In our powered hand one crank closes both fingers and thumb. I need the floating piece that shares its push between them.

Put the origin on the crank pin, which is turned to 3.96 mm so that it runs in a 4 mm hole. The fingers' drive link hangs on a 3 mm pin at x = -5.3, y = 3.4 mm, and pushes back with up to 370 N. The thumb is moved by a bronze block, 8 mm long, 5 mm wide and round-ended. With the hand open, the block's centre is at x = 19.3 mm, y = 0. Once the fingers meet something, the block must be able to travel 5.2 mm further out along x and stop there.

The drive link is a pair of plates 2 mm apart, and your piece works between them. It is greased, meets damp air, and has to last 100,000 grasps. Quantity: 13 a year.

All the work happens in one plane, so a flat plate does it. Sheet of 1.9 mm leaves 0.05 mm on each side in the 2 mm gap. Hard 301 stainless is laser cut, with the pin holes reamed, and needs no die for 13 pieces.

The slot is 5.2 mm wide, 0.2 mm over the block, and 13.2 mm long. Less the 8 mm block, that gives the 5.2 mm of travel, and the slot's ends are the stops.

The fingers' push acts on a 6.3 mm arm and the block on one of 19.3 mm, so the block sees at most 370 × 6.3/19.3 = 121 N. The weakest places are the 2 mm rails beside the slot. Half that force over 4 mm bends each to about 190 MPa, which hard 301 carries easily. Round the crank pin the plate widens to 8.4 mm, because the bending moment peaks there.

CAD program (build123d, mm):

```python
"""Thumb link. It floats on the crank pin: what the fingers push back on its tail swings its slot, and so closes the thumb."""

import cmath
import math
from build123d import *

RUN = 0.03
LEVER_SHEET = 1.9
MODULE = 0.8
TEETH = 36
WORM_D = 9.6
WHEEL_AT = complex((WORM_D + MODULE * TEETH) / 2, -38.5)
CRANK = 7
CRANK_ANGLE = 125
DOWEL = 3
STUD = 4
BELL_AT = -10.5 - 24.5j
BELL_IN = (21.5, -63)
LINK_TAIL, GIVE, BLOCK, BLOCK_PLAY = (6.3, 147), 5.2, (8, 5), 0.2  # the thumb link's tail, from its slot; the block's travel in that slot


def xy(p):
    return p.real, p.imag


def turn(degrees):
    return cmath.rect(1, math.radians(degrees))


def bar(*discs):
    """A lever's outline in the open sketch: discs (centre, radius), each joined to the next by its tangents."""
    for (a, ra), (b, rb) in zip(discs, discs[1:]):
        sides = [(b - a) / abs(b - a) * cmath.rect(1, s * math.acos((ra - rb) / abs(b - a))) for s in (-1, 1)]
        Polygon(*map(xy, (a + ra * sides[0], b + rb * sides[0], b + rb * sides[1], a + ra * sides[1])), align=None)
    for centre, radius in discs:
        with Locations(xy(centre)):
            Circle(radius)


def holes(*pairs):
    for centre, d in pairs:
        with Locations(xy(centre)):
            Circle(d / 2, mode=Mode.SUBTRACT)


def arm(length, angle):
    return length * turn(angle)


CRANK_AT, BLOCK_AT = WHEEL_AT + arm(CRANK, CRANK_ANGLE), BELL_AT + arm(*BELL_IN)


def plate(origin, thickness, bars, bores, slots=()):
    with BuildPart() as part:
        with BuildSketch():
            for discs in bars:
                bar(*((centre - origin, radius) for centre, radius in discs))
            holes(*((centre - origin, d) for centre, d in bores))
        extrude(amount=thickness)
        for slot in slots:
            with BuildSketch():
                bar(*((centre - origin, radius) for centre, radius in slot))
            extrude(amount=thickness, mode=Mode.SUBTRACT)
    return part.part


tail, centres, spare, slot = arm(*LINK_TAIL), abs(BLOCK_AT - CRANK_AT), (BLOCK[0] - BLOCK[1] - BLOCK_PLAY) / 2, (BLOCK[1] + BLOCK_PLAY) / 2
ends = [centres - spare + 0j, centres + GIVE + spare + 0j]
bars = [[(tail, 3), (0j, 4.2), (centres / 2 + 0j, 2.8), *((p, slot + 2) for p in ends)]]

result = plate(0j, LEVER_SHEET, bars, [(0j, STUD), (tail, DOWEL + RUN)], [[(p, slot) for p in ends]])
```
